Two of these a year close the sides of a rover's body between its front and rear wheel plates, keep thrown sand out and let us look in.

Take x from the frame's middle and z from its underside. The pane lies on two 25 mm T-slot rails, centred at z = 12.5 and 147.5, which take M5 screws in nuts 10 mm long. Recesses 9 mm across in the rails' outer faces, at x = -33, 8 and 258, leave no room for a nut. The frame's top is at z = 160, and a floor sheet sticks out below z = 0. The wheel plates start at x = ±312.5; above z = 139 they widen to x = ±278, with 5 mm corners. Sponge on the plates seals against the pane's last 12 mm from inside. The wheels turn 32 mm outside the frame. Expect 30 degrees of warming.

It has to be clear and take flying sand without cracking, and it carries nothing. Polycarbonate of 3 mm does that, routed from sheet.

The outline leaves 0.5 mm to the floor sheet and the wheel plates: 624 mm long and 159.5 high. The two upper corners are cut back by 34.5 x 21.5 mm, with a 5 mm inside radius, to go round the plates' wide part. That joint lies in front of the top rail, which backs it.

Ten screws sit at a pitch of 125 mm, five on each rail. The row starts at x = -252 and so is 2 mm off centre. Centred, the nuts at x = 0 and 250 would run into the recesses at 8 and 258; shifted, they clear them by 0.5 mm.

The holes are 6 mm for M5. From the middle to an end screw the plastic grows about 0.3 mm more than the rail, and the 0.5 mm round each screw takes it.

CAD program (CadQuery, mm):

```python
"""Middle pane, drawn flat: x counts from the frame's middle, and y is the height, with the frame's underside at y = 113."""

import cadquery as cq

BAR = 25
FRAME_H = 160
FRAME_Z = 113
DECK_Z = FRAME_Z + FRAME_H
RAIL_ZS = (FRAME_Z + BAR / 2, DECK_Z - BAR / 2)
PANE_T = 3
PANE_GAP = 0.5
PANE_HOLE = 6
MID_PANE_HOLES = [(-252 + 125 * k, z) for k in range(5) for z in RAIL_ZS]
AXLE_X = 350
PLATE_NECK = 75
PLATE_WING = 144
PLATE_R = 5
WING_Z = DECK_Z - BAR + 4  # the panes' joint with the wing lies on the rail

x0 = PLATE_NECK / 2 + PANE_GAP - AXLE_X
x1 = AXLE_X - PLATE_NECK / 2 - PANE_GAP
y0 = FRAME_Z + PANE_GAP
wing_y0 = WING_Z - PANE_GAP
wing_y1 = DECK_Z + BAR

wings = (
    cq.Workplane("XY")
    .pushPoints([(x, (wing_y0 + wing_y1) / 2) for x in (-AXLE_X, AXLE_X)])
    .rect(PLATE_WING + 2 * PANE_GAP, wing_y1 - wing_y0)
    .extrude(PANE_T)
    .edges("|Z")
    .fillet(PLATE_R)
)

result = (
    cq.Workplane("XY")
    .moveTo((x0 + x1) / 2, (y0 + DECK_Z) / 2)
    .rect(x1 - x0, DECK_Z - y0)
    .extrude(PANE_T)
    .cut(wings)
    .faces(">Z")
    .workplane(origin=(0, 0, PANE_T))
    .pushPoints(MID_PANE_HOLES)
    .hole(PANE_HOLE)
)
```
